- Closes the lower end of a robot's upper arm and carries the elbow.
- Datum: the lower rim of the arm tube, which is 86 mm outside and 80 mm inside. Twelve M3 screws come through the tube: six round it at each of 5 and 15 mm above the rim, the first 30° from the front.
- Two elbow cheeks stand 58 mm apart inside, left and right. Each has three M4 screws, 33.5 mm below the rim, at 14 and 3 mm ahead of the tube's axis and 8 mm behind it.
- The elbow's drum turns between the cheeks. Its top is 46.5 mm below the rim, and its axis 79 mm below the rim and 10 mm ahead of the tube's axis.
- The forearm folds forward to 120°. Its tube is 85 mm outside, in line with the arm tube when the arm is straight, and starts 48 mm below the elbow's axis with a 4 mm chamfer.
- A 4 mm cable, in a bush for a 10 mm hole, leaves the tube 10 mm to the right and 26 mm behind the axis, in both arms.
- One cheek alone brings in the elbow's peak torque of 27 N m.
- Left and right arms use the same part; 80 a year; dry indoor use.

Most of this part is round, so it starts on the lathe, and the cheeks' boss is then milled. 6061-T6 is strong enough, and takes threads that a thin plastic tube could not.

A spigot 20 mm long and 79.7 mm across enters the tube and reaches past both rows of screws. Its wall is 3.5 mm, enough for an M3 thread. Below the rim the body continues the tube's 86 mm and then tapers to a 3 mm floor.

The boss under the floor is 58 mm wide, so the cheeks lie flat on its sides. The outer screws of one cheek stand 22 mm apart: 27 / 0.022 = 1.2 kN across each at the peak. Their threads are 8 mm deep, in walls 12 mm thick. Between those walls the boss is hollow.

It ends 41 mm below the rim, which leaves 5.5 mm to the drum. At the full fold of 120°, though, the edge of the forearm's tube comes close to the taper's lower end. With that end 77 mm across, the gap would be 0.03 mm, less than their paint, and the two would touch. So the taper ends at 75 mm across: that leaves 0.9 mm, and a wall of 1.9 mm at the floor. Threads are drilled in a jig. The part is tumbled and painted.

The part in OpenSCAD (millimetres):

```openscad
// Elbow base. z = 0 lies on the arm tube's axis, 245 mm above its lower rim; -y is ahead and +x is left.

$fn = 96;
eps = 0.01;

PITCH = 0.7;  // M4
FORK = 58;  // between the elbow cheeks
SMALL_BUSH = 10;
TUBE_D = 86;
TUBE_BORE = 80;
TUBE_SEAM = 245;
TUBE_SPIGOT = 20;
TUBE_SCREWS = [5, 15];
UPPER_END = 271;
ELBOW_BOSS = 15;
ELBOW_SCREWS = [-14, -3, 8];
ELBOW_WAY = [-10, 26];

r = TUBE_D / 2;
spigot = TUBE_BORE / 2 - 0.15;
bore = spigot - 3.5;
floor_top = 3 - UPPER_END;

// The taper, and the rounding of its lower edge
taper_top = [r - 1.5, -TUBE_SEAM - 11];
taper_end = [r - 5.5, -UPPER_END];
taper_angle = atan2(taper_top.y - taper_end.y, taper_top.x - taper_end.x);
edge_r = 1;
edge_centre = taper_end + [-edge_r * tan(taper_angle / 2), edge_r];
edge_steps = 16;

// A hole down from z = 0
module drill(d, depth) {
    translate([0, 0, -depth])
        cylinder(d = d, h = depth + eps);
}

// A blind thread, with the drill's run-out under it.
module tap(d, depth) {
    core = (d - PITCH) / 2;
    end = depth + 1.6 * PITCH;
    rotate_extrude()
        polygon([
            [0, eps], [0, -end - core * tan(20)], [core, -end],
            [core, -depth], [d / 2, -depth], [d / 2, eps]
        ]);
}

module shell() {
    // The taper ends at 75 mm across, and clears the tube of the folded forearm by 0.9 mm
    rotate_extrude($fn = 240)
        polygon(concat(
            [
                [bore, TUBE_SPIGOT - TUBE_SEAM],
                [spigot - 0.8, TUBE_SPIGOT - TUBE_SEAM],
                [spigot, TUBE_SPIGOT - TUBE_SEAM - 0.8],
                [spigot, -TUBE_SEAM],
                [r - 0.5, -TUBE_SEAM],
                [r, -TUBE_SEAM - 0.5],
                [r, -TUBE_SEAM - 10.5],
                [r - 0.5, -TUBE_SEAM - 11],
                taper_top
            ],
            [
                for (i = [0 : edge_steps])
                    let (a = taper_angle - 90 - taper_angle * i / edge_steps)
                    edge_centre + edge_r * [cos(a), sin(a)]
            ],
            [
                [0, -UPPER_END],
                [0, floor_top],
                [bore, floor_top]
            ]
        ));
}

module boss() {
    translate([0, ELBOW_SCREWS[1], -UPPER_END - ELBOW_BOSS])
        linear_extrude(ELBOW_BOSS + eps)
            difference() {
                square([FORK, 38], center = true);
                offset(r = 5)
                    square([FORK - 24 - 10, 30 - 10], center = true);
            }
}

module elbow_screws() {
    for (side = [1, -1], y = ELBOW_SCREWS)
        translate([side * FORK / 2, y, -UPPER_END - ELBOW_BOSS / 2])
            rotate([0, side * 90, 0])
                tap(4, 8);
}

module tube_screws() {
    for (up = TUBE_SCREWS, a = [30 : 60 : 330])
        rotate([0, 0, a])
            translate([0, -spigot, up - TUBE_SEAM])
                rotate([90, 0, 0])
                    drill(3, 5);
}

difference() {
    union() {
        shell();
        boss();
    }
    translate([ELBOW_WAY.x, ELBOW_WAY.y, floor_top])
        drill(SMALL_BUSH, 3 + eps);
    elbow_screws();
    tube_screws();
}
```
